Four M4 button-head screws, heads 7.6 mm across, clamp a bought wheel to its hub on a 40 mm circle, each with about 2 kN. The wheel's web is nylon, 6 mm thick, and would creep under the bare heads; a part is wanted between heads and web. Measured from the axle, the web has a 10 mm radius bore and lightening holes that begin at 29 mm radius. The wheel's rim stands 6 mm proud of the web, and the 2.2 mm high heads should stay inside it. Indoor use; 40 a year.

Bare heads press on 4 × π/4 × (7.6² - 4.5²) = 118 mm², so 8 kN would put 68 MPa on the nylon. One ring under all four heads spreads that, and cannot get lost like loose washers.

It is 52 mm outside and 28 mm inside, which leaves about 1,440 mm² after the four 4.5 mm holes: 5.5 MPa on average. The outer edge stops 3 mm short of the lightening holes, so the whole face bears.

At 1.5 mm thick, ring and heads together take 3.7 of the 6 mm available. Stainless 304 needs no coating that the screw heads would break. The part is flat, so it is laser cut and then tumbled to take off the burr.

CAD program (CadQuery, mm):

```python
"""Wheel ring. Spreads the four screws' force over the wheel's nylon web."""

import cadquery as cq

CLEAR = {3: 3.4, 4: 4.5, 5: 5.5, 10: 10.5}
WHEEL_PCD = 40
WHEEL_RING_W, WHEEL_RING_T = 12, 1.5

ring = (
    cq.Workplane("XY")
    .circle((WHEEL_PCD + WHEEL_RING_W) / 2)
    .circle((WHEEL_PCD - WHEEL_RING_W) / 2)
    .polarArray(WHEEL_PCD / 2, 0, 360, 4)
    .circle(CLEAR[4] / 2)
    .extrude(WHEEL_RING_T)
)

result = ring
```
